When a driverless pallet vehicle needs service, a toe jack lifts it at four points under its base, and a strap round the same points tows it. Design that point; 96 are needed a year. It hangs from a steel plate whose underside is 183 mm above the floor. The jack must meet it before the vehicle's sheet-metal rim, whose lower edge is at 40 mm, yet it must pass over floor plates 25 mm high. A caster swivels nearby and leaves a free circle of 60 mm radius round the post's axis. Allow 3.5 kN upward, half the empty vehicle, and a 1 kN tow pull at the lower end.

Between the 25 mm floor plates and the 40 mm rim there is a 15 mm band, so I end the post at 35 mm. That makes it 148.4 mm long, with 10 mm over the plates and 5 mm below the rim.

Lifting is easy work: 3.5 kN on a 44.45 x 4 mm tube is about 7 MPa. Towing decides more. A 1 kN pull at the tip gives 148 Nm at the top, or 31 MPa. The round outside has no edges to cut a strap, and its 22 mm radius stays far inside the caster's free circle.

A plain end, though, doesn't hold the strap. The strap leaves under the rim, only 5 mm above that end, so it is drawn down and can slip off. A steel ring, 60 mm outside and 5 mm thick, therefore stands out 7.8 mm round the post and keeps the strap on. It is turned from S235 bar with a 45 mm bore, to slip over the tube, and welded on from below. Its underside is 4 mm above the end, so a 3 mm fillet weld fits there and the jack still meets only the tube. Its upper outer edge is rounded to 2 mm, because the strap bears on it. The ring's 30 mm radius still leaves 30 mm to the caster.

Apart from that ring, the part is plain S235 tube, sawn square at both ends, welded to the plate and powder coated with the frame. It needs no holes or machining.

The model, in CadQuery:

```python
"""Jack post. Welded under a caster plate: the vehicle is jacked up on these, and towed by a strap round them.

z = 0 is the post's lower end, 35 mm above the floor; z points up, to the plate.
"""

import cadquery as cq

T23 = 2.28
T13 = 12.7
BASE_TOP = 300
TUBE_H = 101.6
FRAME_TOP = BASE_TOP - T23
FRAME_LOW = FRAME_TOP - TUBE_H
CASTER_H = FRAME_LOW - T13
JACK_D = 44.45
JACK_WALL = 4
JACK_LOW = 35
RING_D = 60  # the ring keeps the tow strap on the post
RING_T = 5
RING_LOW = 4  # leaves room for its weld, above the post's end
RING_EDGE = 2  # the strap bears on this edge

ring = (
    cq.Workplane("XY", origin=(0, 0, RING_LOW))
    .circle(RING_D / 2)
    .extrude(RING_T)
    .faces(">Z")
    .edges()
    .fillet(RING_EDGE)
)

post = (
    cq.Workplane("XY")
    .circle(JACK_D / 2)
    .extrude(CASTER_H - JACK_LOW)
    .union(ring)
    .faces(">Z")
    .workplane()
    .hole(JACK_D - 2 * JACK_WALL)
)

result = post
```
